- 30,000 covers a year, to close the encoder at the back of a servo motor against hosed water.
- Datum: the housing's rear face, heights toward the rear. Angles seen from behind, Y toward the connectors.
- Housing: 78.7 mm square, its four corners grooved away to leave flats 50.7 mm wide, with a centring ring of 68 mm diameter, 2.5 mm high.
- M3 threads for the cover: 83 mm circle, at 31° and every 90°.
- On the same circle, at 59° and every 90°, stand screw heads 7 mm across and 5.2 mm high. They must stay accessible.
- Inside: encoder up to 63.8 mm diameter, parts up to 20 mm high.
- Encoder connector, base 16 × 19.5 mm, facing +Y with its seat 39.4 mm above the axis. Its M2 screws are at heights 9 and 19, X 5.5 and 19.5. Its 7 × 5 mm opening is at height 15, X 10.5.
- Fitters pull at that connector. The air inside may reach 90 °C.

Eight screws crowd the rim, so the outline becomes a cross: four flat lobes with scallops between them. Four scallops take the cover's own screws and four go round the heads of the housing's screws.

Glass-filled PBT stands the heat, and moulding gives this outline in one shot. The flat walls and the end are 2.5 mm, with 0.5° of draft. The inside is 22 mm deep, 2 mm more than the parts need. It clears the 68 mm ring by about 0.15 mm, so the ring centres the cover.

The flange is 3.5 mm thick at the lugs. Their feet stand on the housing and leave 1 mm elsewhere for a gasket, so the screws can't crush it.

The connector's seat is a raised pad that starts at 5.7 mm, just behind the screw head at 59°. It hides that head, so that screw can be turned only with the cover off, and the cover misses the need for access. A key hole through the pad won't do, since the inserts at X 19.5 stand in its way. The connector and its pad must move 6 mm toward X 0: the pad then ends at X 17.5, and the head begins at 17.9. The buyer must first agree to the new place and to the cable's new run. It has the window and four 3 mm holes for M2 inserts, because threads cut in plastic would wear out. A pocket cores out the thick corner beneath it.

CAD program (CadQuery, mm):

```python
"""Encoder cover."""

from math import atan2, cos, degrees, hypot, radians, sin, tan
import cadquery as cq

SIDE = 80
LAND = 26  # half the flat between two corner grooves
EDGE_R = 0.6
Z_SEAM = -83.5
Z_BACK = -132.5
Z_END = -157
TIE_PCD = 83
TIE_ANGLE = 31
TIE_ANGLES = [TIE_ANGLE + 90 * k for k in range(4)]
LUG_ANGLES = [90 - a for a in TIE_ANGLES]  # the cover's screws; TIE_ANGLES are the housing's, and both are seen from the shaft end
HOUSING_L = Z_SEAM - Z_BACK
HOUSING_DRAFT = 0.75
MOULD_DRAFT = 0.5
COVER_L, COVER_FLANGE_T, COVER_WALL = Z_BACK - Z_END, 3.5, 2.5
COVER_OUT = [(37.5, 16.4), (32.6, 16.4), (29.6, 24.6)]  # corners of one eighth of its outline
COVER_IN = [(35, 13.9), (31.2, 13.9), (27.3, 22.7)]
REAR_SIDE = SIDE - 2 * HOUSING_L * tan(radians(HOUSING_DRAFT))
COVER_FLANGE = [(REAR_SIDE / 2, 17.2), (33.3, 17.2), (30, 24.7)]
FOAM_GAP = 1
PAD_X, PAD_START = (1, 23.5), 5.7  # the raised seat of the encoder socket
INSERT_D, INSERT_L = 3, 3
ENCODER = dict(at=(-146.5, -12.5, REAR_SIDE / 2), screws=(5, -5), across=7, window=(-1, 2, 7, 5))


def polar(r, angle):
    return r * cos(radians(angle)), r * sin(radians(angle))


def lean(height, draft):
    return height * tan(radians(draft))


def outline(points, rounds=None, r=0):
    """A closed polygon; rounds selects the corners to round."""
    return cq.Sketch().polygon([*points, points[0]]).vertices(rounds).fillet(r).reset()


def cross(corners, r=1):
    """The cover's outline: four flat lobes, four bulges between them and eight scallops for the screws. corners: those of one eighth."""
    quarter = [*corners, *[(y, x) for x, y in reversed(corners)]]
    points = [polar(hypot(x, y), degrees(atan2(y, x)) + turn) for turn in range(0, 360, 90) for x, y in quarter]
    return outline(points, r=r)


def prism(sketch, z, height, draft=0):
    """An extrusion along z whose walls lean in by the draft."""
    return cq.Workplane("XY", origin=(0, 0, z)).placeSketch(sketch).extrude(height, taper=draft)


def plug_screws(plug):
    return [(x, way * plug["across"]) for x in plug["screws"] for way in (-1, 1)]


# the socket's seat on the cover: X along the shaft, Z up
STATION, ACROSS, HEIGHT = ENCODER["at"]
COVER_SEAT = cq.Plane(origin=(-ACROSS, HEIGHT, Z_BACK - STATION), xDir=(0, 0, -1), normal=(0, 1, 0))
COVER_LUGS = [180 - a for a in LUG_ANGLES]


def cover_room():
    """The cover's inside."""
    return prism(cross(COVER_IN), 0, COVER_L - COVER_WALL, MOULD_DRAFT)


def pad_section(less):
    (x0, x1), top = PAD_X, REAR_SIDE / 2
    return outline([(x0 + less, 26), (x1 - less, 26), (x1 - less, top), (x0 + less, top)], ">Y", 1)


def pad_pocket():
    """Cores out the corner under the socket's seat, outside the gasket."""
    section = outline([(17.5, 33.6), (21.5, 32), (21.5, 35.3), (17.5, 35.3)], r=0.6)
    return prism(section, PAD_START, COVER_L - COVER_WALL - PAD_START, MOULD_DRAFT)


def socket_holes():
    """Window and insert holes in the cover's seat."""
    x, y, along, across = ENCODER["window"]
    window = (
        cq.Workplane(COVER_SEAT)
        .center(x, y)
        .placeSketch(cq.Sketch().rect(along, across).vertices().fillet(1).reset())
        .extrude(-7.5, taper=1)
    )
    inserts = (
        cq.Workplane(COVER_SEAT)
        .pushPoints(plug_screws(ENCODER))
        .circle(INSERT_D / 2)
        .extrude(-(INSERT_L + 0.2))
    )
    return window.union(inserts)


def cover_shell():
    reach, land = REAR_SIDE / 2, LAND - (SIDE - REAR_SIDE) / 2
    body = prism(cross(COVER_FLANGE), FOAM_GAP, COVER_FLANGE_T - FOAM_GAP)
    # four lugs, whose feet bear on the housing and set the gasket's squeeze
    lug = prism(
        outline([(30, 12), (reach, 12), (reach, land), (28, land)], ">X and >Y", EDGE_R),
        FOAM_GAP,
        COVER_FLANGE_T - FOAM_GAP,
    )
    foot = prism(
        outline([(33.6, 17.6), (reach, 17.6), (reach, land), (30.2, land)], ">X and >Y", EDGE_R),
        0,
        FOAM_GAP,
    )
    lug = lug.union(foot)
    for turn in range(0, 360, 90):
        body = body.union(lug.rotate((0, 0, 0), (0, 0, 1), turn))
    body = body.union(prism(cross(COVER_OUT, 1.5), COVER_FLANGE_T, COVER_L - COVER_FLANGE_T, MOULD_DRAFT))
    # the socket's seat starts behind the head of a tie screw
    pad_l = COVER_L - PAD_START
    pad = (
        cq.Workplane("XY", origin=(0, 0, PAD_START))
        .placeSketch(
            pad_section(0),
            pad_section(lean(pad_l, MOULD_DRAFT)).moved(cq.Location(cq.Vector(0, 0, pad_l))),
        )
        .loft(ruled=True)
    )
    pad_root = prism(pad_section(0), COVER_FLANGE_T, PAD_START - COVER_FLANGE_T).intersect(
        prism(cross(COVER_FLANGE), COVER_FLANGE_T, PAD_START - COVER_FLANGE_T)
    )
    screws = (
        cq.Workplane("XY")
        .pushPoints([polar(TIE_PCD / 2, a) for a in COVER_LUGS])
        .circle(3.4 / 2)
        .extrude(COVER_FLANGE_T)
    )
    return body.union(pad).union(pad_root).cut(screws)


result = cover_shell().cut(cover_room()).cut(pad_pocket()).cut(socket_holes())
```
